Cable trunking with 100 V outlets hangs under a conveyor track and is open at the top. It needs a lid that opens only with a tool. We build 40 a year.

The datum is the trunking's near end and front wall. The trough is 200 wide, with a flat lip 24 wide along each side. It is earthed. Square steel cross tubes with corner radii of 6 lie on the lips at both ends. The clear length between them runs from 25 to 1,250.

Control leads will lie on the lid, and screws may fall on it. No gap at the ends may let them in.

A driver reaches the front lip anywhere from above. Over the rear lip, pedestals are in the way from 240 to 500, from 648 to 717 and from 900 to 1,125. Fitters' hands will brush the top edges.

A flat sheet is enough, since both lips carry it along their whole length. I use DC01, 1.2 thick, laser-cut and powder-coated. It is 248 wide, the trough plus both lips.

The ends are the difficult place. A lid cut to the clear 1,225 would leave an open groove under the tubes' rounded corners. At 1,228 it tucks 1.5 under each corner. There the 6 mm radius leaves 2.0 of height, so the 1.2 sheet fits and falling screws stay out. The lid is 3 too long to drop in between the tubes, so it goes in from behind, slid forward over the lips.

Four tapping screws hold it through 4 mm holes: three along the front lip, at 100, 637.5 and 1,175, and one in the rear lip at 590. That one lies in a gap between the pedestals, where a driver comes straight down.

Coated all over, the lid would have no sure earth, and it covers 100 V wiring: the coat parts it from the lips, and the screws pass loosely through its holes. So the coater masks a ring 10 across on the top face, round the front holes at 100 and 1,175. Toothed washers under those two heads then join the lid to the earthed trough, through the threads that the screws cut in its lip.

The top edges are broken by 0.3 for the fitters' hands and the leads that lie on the lid.

CAD program (CadQuery, mm):

```python
"""Trunking lid. Its ends tuck under the round corners of the cross tubes."""

import cadquery as cq

PITCH = 1300
EDGE_BREAK = 0.3  # chamfer on cut edges that a hand meets
TUBE = 50
BAY = PITCH - 1.5 * TUBE
TRUNK_W = 200
TRUNK_LIP = 24
THIN_T = 1.2
TRUNK_L = PITCH - TUBE / 2
LID_TUCK, LID_FIXINGS = 1.5, [(-14, 100), (-14, TRUNK_L / 2), (-14, TRUNK_L - 100), (TRUNK_W + 14, 590)]


lid = (
    cq.Workplane("XY", origin=(TRUNK_W / 2, TRUNK_L / 2, 0))
    .box(TRUNK_W + 2 * TRUNK_LIP, BAY + 2 * LID_TUCK, THIN_T, centered=(True, True, False))
    .edges("|Z")
    .fillet(3)
    .faces(">Z")
    .edges()
    .chamfer(EDGE_BREAK)
)

# Round the first and third holes, a ring 10 across on the top face stays uncoated, for the earth
result = (
    lid.faces(">Z")
    .workplane(origin=(0, 0, 0))
    .pushPoints(LID_FIXINGS)
    .hole(4)
)
```
